At the front of each track of a panel-washing robot, a free-running wheel turns the belt back; 400 are needed a year. The belt is 80 mm wide, with teeth 2.5 mm high whose tips must run at a radius of 44.3 mm, a central guide rib 10 mm wide that stands 4 mm over the teeth, and a pull on the wheel of up to 550 N. From the wheel's inner face, with the belt's middle at 35 mm, two bearings 15 × 32 × 9 mm fill 0 to 9 and 54 to 63 in sprung rings 0.7 mm thick when squeezed from 0.85, a 21 mm washer and a screw head follow, a guard stands at 72.5, and the wheel works in water and grit at up to 70 °C.

Only the drive pulley needs teeth. This wheel can be plain and roll on the tips of the belt's teeth, which sets its diameter at 88.65 mm. I turn it from acetal bar, which doesn't corrode and needs no mould.

The groove for the rib is 11.5 mm wide and 4.6 mm deep, so the rib is guided at its sides and never carries load on its top.

Acetal grows about 0.08 mm a side at the bearing seat by 70 °C, and a plain press fit would come loose. The seats are bored 33.4 mm for the sprung rings, whose 0.15 mm of squeeze outlasts that growth. Between them a 28 mm bore leaves shoulders for the bearings.

The outer end is recessed by 7 mm to take the washer. Six 16 mm holes save weight and still leave over 3 mm to seats and groove.

The part in CadQuery (millimetres):

```python
"""Idler."""

import cadquery as cq

RING_WAVE = 0.7
EDGE = 0.5  # lead-in chamfers
B6002 = (15, 32, 9, 20.4)
PULLEY_D, PULLEY_W = 93.65, 70  # standard tip diameter for 30 teeth
TOOTH_H = 2.5
GUIDE_H = 6.5
GROOVE_W = 11.5
IDLER_D, IDLER_BORE, IDLER_RECESS = PULLEY_D - 2 * TOOTH_H, 28, 7  # plain: it rolls on the belt's teeth
WHEEL_HOLES = 6
IDLER_HOLE = (16, 28)

IDLER_SPAN = PULLEY_W - IDLER_RECESS  # over both bearings

PULLEY_GROOVE_R = PULLEY_D / 2 - GUIDE_H - 0.6

d = IDLER_D
seat = B6002[1] + 2 * RING_WAVE
recess = B6002[1] + 3
hole = IDLER_HOLE


def disc(diameter, start, end):
    """Cylinder on the wheel's axis from z = start to z = end."""
    return cq.Workplane("XY", origin=(0, 0, start)).circle(diameter / 2).extrude(end - start)


# body with its stepped bore
wheel = (
    disc(d, 0, PULLEY_W)
    .cut(disc(IDLER_BORE, 0, PULLEY_W))
    .cut(disc(seat, 0, B6002[2]))
    .cut(disc(seat, IDLER_SPAN - B6002[2], IDLER_SPAN))
    .cut(disc(recess, IDLER_SPAN, PULLEY_W))
)

# chamfers: both end faces, the through bore, and the narrow step into the upper seat
wheel = wheel.faces("<Z or >Z").edges().chamfer(EDGE)
wheel = wheel.edges(cq.selectors.RadiusNthSelector(0)).chamfer(EDGE)
r = (seat + recess) / 4
wheel = wheel.edges(
    cq.selectors.BoxSelector((-r, -r, IDLER_SPAN - 0.5), (r, r, IDLER_SPAN + 0.5), boundingbox=True)
).chamfer(0.4 * (recess - seat) / 2)

# groove in which the belt's rib runs
groove = (
    cq.Workplane("XY", origin=(0, 0, (PULLEY_W - GROOVE_W) / 2))
    .circle(PULLEY_GROOVE_R + 10)
    .circle(PULLEY_GROOVE_R)
    .extrude(GROOVE_W)
)
wheel = wheel.cut(groove)

# lightening holes
holes = (
    cq.Workplane("XY")
    .polarArray(hole[1], 180 / WHEEL_HOLES, 360, WHEEL_HOLES)
    .circle(hole[0] / 2)
    .extrude(PULLEY_W)
)
result = wheel.cut(holes)
```
